Dust and water jets must be kept out of a motor's terminal box at the joint between rim and lid. The rim measures 144 x 154 mm outside; three walls are 5 mm thick and the fourth 11, and the corners are filled for M5 screws on 132 x 142, centred on the rim. Round each screw a metal stop, 8.6 mm across, holds the lid 2.5 mm off the rim, and the lid's skirt leaves 147 x 157 free. The seal should be squeezed by 25 to 40%, work up to the warmth of a running motor, and survive the lid's being taken off for wiring. 6,000 a year.

The stops fix the gap, so thickness alone sets the squeeze. From 4 mm down to 2.5 is 37%; a 3 mm sheet would get only 17% and a 5 mm one 50%. Closed-cell sponge follows a rim that isn't perfectly flat and takes up no water.

The outline is 145 x 155, half a millimetre over the rim all round, and still drops into the skirt. The sides are 5.5 wide, to cover the thinner walls. I keep that width on the thick wall too, so the gasket is symmetrical and can't go in the wrong way round.

At the corners the opening is cut across by 18 mm. That leaves nearly 7 mm of sponge between each screw hole and the inside, so water that follows a screw down still meets a seal. The holes are 9 mm, to slip over the stops. A flat sheet like this is cut in one stroke with a steel-rule die.

The part in CadQuery (millimetres):

```python
"""Lid gasket."""

import cadquery as cq

BOX_L = 144
BOX_W = 154
BOX_WALL = 5
LID_SCREWS = (132, 142)
GASKET_T = 4
LID_GASKET_HOLE = 9
LID_GASKET, LID_OPENING = (BOX_L + 1, BOX_W + 1), (BOX_L - 2 * BOX_WALL, BOX_W - 2 * BOX_WALL, 18, 3)


def octagon(length, width, corner, radius=3):
    return (
        cq.Workplane("XY")
        .rect(length, width)
        .extrude(GASKET_T)
        .edges("|Z")
        .chamfer(corner)
        .edges("|Z")
        .fillet(radius)
    )


def gasket(length, width, opening, screws, hole):
    return (
        cq.Workplane("XY")
        .rect(length, width)
        .extrude(GASKET_T)
        .edges("|Z")
        .fillet(4)
        .cut(opening)
        .cut(cq.Workplane("XY").rarray(*screws, 2, 2).circle(hole / 2).extrude(GASKET_T))
    )


result = gasket(*LID_GASKET, octagon(*LID_OPENING), LID_SCREWS, LID_GASKET_HOLE)
```
